- On the left end of a toy robot's crank; it moves the left leg and cocks the left arm once a turn.
- Datum: the crank axis and the shoulder this piece butts on. The shaft end is 1.8 mm thick with a flat 0.55 mm from the axis, and is spun over wherever this piece ends. The leg's throw points away from the flat.
- The leg plate, 0.5 mm thick, runs 0.1 to 0.6 mm from the shoulder. It is guided by a rod 18 mm above, and its sole is 24.9 mm below. The foot should travel about 7 mm. The plate must not slip off outward.
- The arm's tail, 1.2 mm wide, runs 2.0 to 4.7 mm from the shoulder. It hangs down in front of the axis, with its flat side to the cam, and ends 0.6 mm below the axis. It must be drawn slowly out to 5.6 mm from the axis, held, then freed to fall to 2.9 mm.
- Robot's weight 0.8 N; tail about 0.2 N, but 3.5 N while a child holds the hand on the drum; 120 rpm, anticlockwise seen from the robot's left, little oil.
- 50,000 a year.

Leg and arm need a fixed timing, so both cams are one acetal moulding, which also slides well on steel.

For the leg, 7 mm at the sole needs a throw of 7/(2 × 42.9/18) = 1.5 mm. The eccentric is 6.4 mm across and 0.75 mm long. With the flat opposite the throw, at least 1 mm of wall remains round the bore. An 8 mm flange, 0.8 mm thick, keeps the leg on.

The arm's cam is a snail, 3 mm wide, under most of the tail at both ends of its swing. It rises from 2.4 to 5.6 mm over half a turn, holds for a quarter, then drops. The 2.4 mm foot leaves the falling tail 0.5 mm clear. The drop leans by 8°, so turning the crank backwards pushes the tail out instead of jamming it.

Two 2.2 mm pockets thin the thick side of the cam against sink. The bore is 0.05 mm under the shaft, for a press fit. The cam's rise is a circle 1.6 mm off the axis, so drawing out a held arm's tail takes at most about 3.5 × (1.6 + 0.2 × 4) = 8.4 N mm, friction included. That puts some 3 × 8.4/(4.55 × 0.71²) = 11 MPa on the edge of the bore's flat: little for acetal.

The model, in CadQuery:

```python
"""Left eccentric. The leg's eccentric and its flange, moulded in one with the arm's cam.
The piece starts on the shaft's shoulder, at z = 0, and z runs outward; lengths named _X run from the robot's middle."""

from math import asin, cos, degrees, radians, sin, sqrt
import cadquery as cq


def polar(r, angle):
    return r * cos(radians(angle)), r * sin(radians(angle))


PLATE = 0.5  # thickness of the motor's and the leg's plates
LEG_X = 7.35
THROW = 1.5
ECCENTRIC_D = 6.4
ECCENTRIC_LEAD = 0.1
FLANGE_D = 8
FLANGE_H = 0.8
MOTOR_X = 6.6
OUTER_X = MOTOR_X + PLATE
CRANK_END_D = 1.8
CRANK_FLAT = 0.55
CRANK_PRESS = 0.05
RING_X = LEG_X + PLATE + 0.15  # where the flange holds the leg
CAM_HIGH, CAM_LOW, CAM_W, CAM_TOP, CAM_TIP, CAM_LEAN, CAM_TIP_R = 5.6, 2.4, 3, 10, -80, 8, 0.3  # angles from the eccentric's throw
CAM_POCKET_D, CAM_POCKET_R, CAM_POCKETS = 2.2, 3.3, (-50, 5)
ECCENTRIC_X, CAM_X = OUTER_X + 0.15, RING_X + FLANGE_H
CRANK_END_X = CAM_X + CAM_W


def crank_end(less=0):
    """The section of the crankshaft's ends: its flat faces away from the throw, which lies toward +x."""
    r, flat = (CRANK_END_D - less) / 2, less / 2 - CRANK_FLAT
    y = sqrt(r**2 - flat**2)
    return cq.Workplane("XY").moveTo(flat, -y).threePointArc((r, 0), (flat, y)).close()


CAM_RISE_R, CAM_RISE = (CAM_HIGH + CAM_LOW) / 2, cq.Vector(*polar((CAM_HIGH - CAM_LOW) / 2, CAM_TOP))  # the half circle that lifts an arm


def cam():
    """A snail: it lifts an arm over half a turn, holds it, and lets it fly. Its flank leans, so that it can be turned backwards too."""
    foot = CAM_TIP + CAM_LEAN - degrees(asin(CAM_HIGH * sin(radians(CAM_LEAN)) / CAM_LOW))
    rise_middle = CAM_RISE + cq.Vector(*polar(CAM_RISE_R, CAM_TOP + 90))
    return (
        cq.Workplane("XY")
        .moveTo(*polar(CAM_HIGH, CAM_TIP))
        .threePointArc(polar(CAM_HIGH, (CAM_TIP + CAM_TOP) / 2), polar(CAM_HIGH, CAM_TOP))
        .threePointArc((rise_middle.x, rise_middle.y), polar(CAM_LOW, CAM_TOP + 180))
        .threePointArc(polar(CAM_LOW, (CAM_TOP + 180 + foot + 360) / 2), polar(CAM_LOW, foot))
        .close()
        .extrude(CAM_W)
        .edges(cq.selectors.NearestToPointSelector((*polar(CAM_HIGH, CAM_TIP), CAM_W / 2)))
        .fillet(CAM_TIP_R)
    )


eccentric = (
    cq.Workplane("XY", origin=(THROW, 0, 0))
    .circle(ECCENTRIC_D / 2)
    .extrude(RING_X - ECCENTRIC_X)
    .edges("<Z")
    .chamfer(ECCENTRIC_LEAD)
)
flange = (
    cq.Workplane("XY", origin=(THROW, 0, RING_X - ECCENTRIC_X))
    .circle(FLANGE_D / 2)
    .extrude(FLANGE_H)
)
pockets = (
    cq.Workplane("XY", origin=(0, 0, CAM_X - ECCENTRIC_X))
    .pushPoints([polar(CAM_POCKET_R, angle) for angle in CAM_POCKETS])
    .circle(CAM_POCKET_D / 2)
    .extrude(CAM_W)
)

result = (
    eccentric
    .union(flange)
    .union(cam().translate((0, 0, CAM_X - ECCENTRIC_X)))
    .cut(pockets)
    .cut(crank_end(CRANK_PRESS).extrude(CRANK_END_X))
)
```
